Four of these lower arm halves, 800,000 a year in all, link a folding quadcopter's body to its motors and serve as its feet. From the pivot axis at floor level, the arm turns on a post tapering from 3.0 to 2.9 mm, in a room from z = 16.55 to 20.45 and 3.4 mm in radius, and a sprung tongue with a 0.8 mm flat nose between 55° ramps presses at 2.8 mm radius opposite the arm, to hold it open and when folded 96 to 117° either way. Fifteen millimetres out stands a 6 × 15 mm motor, its base at z = 8.1 with two 0.5 mm leads leaving underneath for the body; the upper half joins at z = 18.5 and grips this one on the pod's outer side at z = 16.6, a removable guard's collar of 7.9 mm bore slides up the foot to z = 11 to 15.1, with an outer ledge at z = 13.4 and 4.15 mm radius and, toward the pivot, a slot 3.45 mm wide out to 5.05 mm radius, and landing puts 5 N upward on the foot.

The motor, its leads and the landing load shape this half. ABS is strong enough: the 4 mm wide beam sees about 22 MPa under 5 N, with the upper half sharing the bending, and ABS yields at about 40 MPa. It is injection moulded upright, open at the top, and the mould needs a slide on the pod's outer side: the guard's nub stands about 0.5 mm proud there, straight below the barb, and neither mould half can draw from between them.

The pod is 8 mm across, which leaves a 1 mm wall round the can. A ledge carries the motor, and four crush ribs keep it from turning. The leads drop into a hollow below, pass through a gutter under the can's rim, climb a rib on the pod's inner side, and run along an open channel to the hub.

The hub's lower eye is 1.3 mm thick, under a race that takes the leads round the post. A 0.9 mm high cam has one notch for the open arm and a wide one each way for both folded angles, so the same part fits every corner. On the outer side, a barb takes the upper half, and a nub with 20° ramps holds the guard.

The part in CadQuery (millimetres):

```python
"""Lower arm."""

from math import cos, radians, sin, sqrt, tan
import cadquery as cq

WALL = 1.0
DRAFT = 0.6
PLAY = 0.1
ARM = 15
FOLD, REAR_FOLD = 117, 96  # until the pod meets the flank; stowed, the rear pod lies just outside the front one
POST_D = 3
POST_TAPER = 0.05
TONGUE_R = 2.8
TONGUE_T = 0.9
TONGUE_NOSE = 0.8
DETENT, PRELOAD, RAMP = 0.3, 0.2, 55  # the pivot's play takes 0.05 of the preload
ARM_LOW, ARM_SEAM, ARM_TOP, ARM_W = 16.6, 18.5, 20.4, 4
DRUM_R, EYE_T, CAM_H = 2.7, 1.3, 0.9
RACE_R, RACE_OPEN = 2.05, 160  # the leads' way round the post, and the angle over which it is open at the back
PIVOT_PLAY, END_PLAY = 0.05, 0.05  # on each side
DECK_Z = ARM_TOP + END_PLAY
POD_R = 4
POD_WIDEST_Z = 17
SLEEVE_Z = 6.9
STEP_R, STEP_Z, HEEL_R, HEEL_Z, TOE_R = 3.4, 6.2, 2.8, 3.2, 1.2
DUCT_R, DUCT_W, DUCT_BORE = 5, 3.35, (3.95, 1.3)
DUCT_Z = 6.5
GUTTER = [(1.7, 6.6), (3.1, 7.35), (3.9, 8.3)]  # radius and height of the floor on which the leads pass under the motor's rim
LOOP_SLOT = 1.3
CATCH_Z = 16.6
BARB = 0.45
BARB_H = 1.5
KEY, KEY_X = (2.4, 0.45, 0.6), 6.5  # locates one half of the arm on the other
NUB, NUB_W, NUB_CREST, NUB_LEAD, NUB_BACK = 0.3, 1.1, 0.3, 20, 20  # the guard's clip clicks over it
MOTOR_D = 6
MOTOR_Z = 8.1
MOTOR_SEAT, MOTOR_GRIP, CRUSH_R, CRUSH = 2.5, 0.02, 0.4, 0.1
COLLAR_Z = 11
CLIP_FACE, CLIP_POCKET = 4.15, (0.4, 1.3, 2.4)  # the face that rides over the nub, and the pocket in it that takes the nub


def level(z):
    return cq.Workplane("XY", origin=(0, 0, z))


def polar(r, angle):
    return r * cos(radians(angle)), r * sin(radians(angle))


def post_r(z):
    return POST_D / 2 - POST_TAPER * (z - ARM_LOW) / (DECK_Z - ARM_LOW)


def notch(radius, face=TONGUE_NOSE, flank=2 * DETENT):
    """A notch that the detent tongue drops into: a flat face between two ramps."""
    half = face / 2 + flank / tan(radians(RAMP))
    side = [(-radius, face / 2), (-radius - flank, half), (-radius - TONGUE_T, half)]
    return level(ARM_LOW).polyline(side + [(x, -y) for x, y in side[::-1]]).close().extrude(CAM_H)


def pod_r(z):
    """The pod is widest at its parting line, and tapers both ways."""
    return POD_R + 0.02 - abs(z - POD_WIDEST_Z) * tan(radians(DRAFT))


def arm_plan():
    """The beam and its drum."""
    half = ARM_W / 2
    x = sqrt(DRUM_R**2 - half**2)
    return (
        level(ARM_LOW)
        .moveTo(ARM, -half).lineTo(ARM, half).lineTo(x, half)
        .threePointArc((-DRUM_R, 0), (x, -half))
        .close()
    )


def channel():
    """The leads' way through both halves of the arm: along the beam, round the post between the two eyes, and out at the drum's back."""
    width, start = ARM_W - 2 * WALL, DRUM_R + 1
    beam = level(ARM_LOW + WALL).moveTo(start, 0).box(
        ARM - DUCT_R + 1.5 * WALL - start, width, ARM_TOP - ARM_LOW - 2 * WALL, centered=(False, True, False))
    # the corners between the race and the beam are rounded
    half, corner = width / 2, 0.6
    corner_x = sqrt((RACE_R + corner)**2 - (half + corner)**2)
    scale = RACE_R / (RACE_R + corner)
    end_x, end_y = corner_x * scale, (half + corner) * scale
    edge = 180 - RACE_OPEN / 2
    x, y = polar(2 * DRUM_R, edge)
    race = (
        level(ARM_LOW + EYE_T)
        .moveTo(start, -half).lineTo(start, half).lineTo(corner_x, half)
        .tangentArcPoint((end_x, end_y), relative=False)
        .threePointArc(polar(RACE_R, 70), polar(RACE_R, edge))
        .lineTo(x, y).lineTo(-2 * DRUM_R, y).lineTo(-2 * DRUM_R, -y).lineTo(x, -y)
        .lineTo(*polar(RACE_R, -edge))
        .threePointArc(polar(RACE_R, -70), (end_x, -end_y))
        .tangentArcPoint((corner_x, -half), relative=False)
        .close()
        .extrude(ARM_TOP - ARM_LOW - 2 * EYE_T)
    )
    return beam.union(race)


def gutter():
    """The leads' way from the hollow under the motor to the duct."""
    floor = [(ARM - r, z) for r, z in GUTTER]
    return (
        cq.Workplane("XZ")
        .polyline(floor + [(floor[-1][0], MOTOR_Z + 1), (ARM, MOTOR_Z + 1), (ARM, floor[0][1])]).close()
        .extrude(DUCT_BORE[1] / 2 - PLAY / 2, both=True)
    )


def duct_plan(reach, width, radius):
    """The rib on the inner side of the pod that the motor's leads climb in."""
    return cq.Sketch().push([(ARM - reach / 2, 0)]).rect(reach, width).reset().vertices().fillet(radius)


def arm_keys(play):
    """Two keys on the inner edges of the channel's walls; with play, their pockets."""
    length, width, depth = KEY
    return (
        level(ARM_SEAM)
        .pushPoints([(KEY_X, s * (ARM_W / 2 - WALL + width / 2)) for s in (1, -1)])
        .rect(length + 2 * play, width + 2 * play)
        .extrude(-(depth + 2 * play), taper=3)
    )


def nub_profile():
    """Radius and height: a shallow ramp on, the crest, and the back on which the clip's ledge rests."""
    ledge, crest, foot = COLLAR_Z + CLIP_POCKET[2], CLIP_FACE + NUB, POD_R - 0.2
    top = ledge - NUB / tan(radians(NUB_BACK))
    return [(foot, top - NUB_CREST - (crest - foot) / tan(radians(NUB_LEAD))), (crest, top - NUB_CREST), (crest, top),
            (foot, top + (crest - foot) / tan(radians(NUB_BACK)))]


keys = arm_keys(PLAY / 2)
pod_plane = cq.Workplane("XZ", origin=(ARM, 0, 0))

pod = cq.Sketch().polygon([
    (0, 0), (TOE_R - 0.03, 0), (TOE_R + 0.03, HEEL_Z), (HEEL_R - 0.05, HEEL_Z), (HEEL_R, STEP_Z), (STEP_R - 0.02, STEP_Z),
    (STEP_R, SLEEVE_Z), *[(pod_r(z), z) for z in (SLEEVE_Z, POD_WIDEST_Z, ARM_SEAM)], (0, ARM_SEAM), (0, 0)])
for r, z, radius in ((TOE_R - 0.03, 0, 0.9), (HEEL_R - 0.05, HEEL_Z, 1.2), (STEP_R - 0.02, STEP_Z, 0.4), (pod_r(SLEEVE_Z), SLEEVE_Z, 0.4)):
    pod = pod.reset().vertices(cq.selectors.NearestToPointSelector((r, z, 0))).fillet(radius)
part = pod_plane.placeSketch(pod).revolve(360, (0, 0, 0), (0, 1, 0))

duct = (
    level(ARM_LOW).placeSketch(duct_plan(DUCT_R, DUCT_W, 1))
    .extrude(-(ARM_LOW - DUCT_Z), taper=DRAFT)
    .faces("<Z").edges().fillet(0.9)
)
part = part.union(duct).union(arm_plan().extrude(ARM_SEAM - ARM_LOW))

# detent cam. The open arm's notch is relieved at its floor, so that the tongue wedges between its ramps;
# folding either way, a wide one spans both stowed places
cam = (
    level(ARM_LOW).circle(TONGUE_R + PRELOAD + DETENT).extrude(CAM_H)
    .cut(notch(TONGUE_R, TONGUE_NOSE - 2 * PRELOAD / tan(radians(RAMP)), 2 * DETENT + PRELOAD))
)
for angle in [s * a for s in (1, -1) for a in (REAR_FOLD, (REAR_FOLD + FOLD) / 2, FOLD)]:
    cam = cam.cut(notch(TONGUE_R + PRELOAD).rotate((0, 0, 0), (0, 0, 1), angle))
part = part.union(cam)

# barb for the upper half
barb = (
    cq.Workplane("XZ", origin=(ARM + POD_R, 0, CATCH_Z))
    .polyline([(-0.3, 0), (BARB, 0), (BARB, 0.3), (0, BARB_H), (-0.3, BARB_H)]).close()
    .extrude(LOOP_SLOT / 2 - PLAY, both=True)
)
# nub for the guard
nub = pod_plane.polyline(nub_profile()).close().extrude(NUB_W / 2, both=True)
part = part.union(barb).union(nub)

# motor seat, 6 mm can
seat = (
    pod_plane
    .polyline([
        (0, HEEL_Z + WALL), (HEEL_R - WALL - 0.6, HEEL_Z + WALL), (HEEL_R - WALL - 0.08, HEEL_Z + WALL + 0.6), (HEEL_R - WALL, SLEEVE_Z),
        (STEP_R - WALL, MOTOR_Z - 0.3), (STEP_R - WALL, MOTOR_Z), (MOTOR_D / 2 - MOTOR_GRIP, MOTOR_Z),
        (MOTOR_D / 2 - MOTOR_GRIP, MOTOR_Z + MOTOR_SEAT), (MOTOR_D / 2 + 0.07, ARM_SEAM - 0.3),
        (MOTOR_D / 2 + 0.2, ARM_SEAM), (0, ARM_SEAM)])
    .close()
    .revolve(360, (0, 0, 0), (0, 1, 0))
)
rib = cq.Solid.makeCone(CRUSH_R, CRUSH_R / 2, ARM_SEAM - MOTOR_Z - 1)  # crush ribs keep the can from turning
ribs = (
    cq.Workplane("XY", origin=(ARM, 0, MOTOR_Z))
    .polarArray(MOTOR_D / 2 - CRUSH + CRUSH_R, 45, 360, 4)
    .eachpoint(lambda loc: rib.moved(loc), useLocalCoordinates=True)
)
bore = level(MOTOR_Z).placeSketch(duct_plan(*DUCT_BORE, 0.3)).extrude(ARM_SEAM - MOTOR_Z, taper=-DRAFT)
part = part.cut(seat).union(ribs).cut(bore).cut(gutter()).cut(channel()).cut(keys)

# pivot hole, countersunk from below
result = (
    part.copyWorkplane(cq.Workplane("YX", origin=(0, 0, ARM_LOW)))
    .cskHole(2 * (post_r(ARM_LOW + EYE_T / 2) + PIVOT_PLAY), POST_D + 4 * PLAY, 82, EYE_T)
)
```
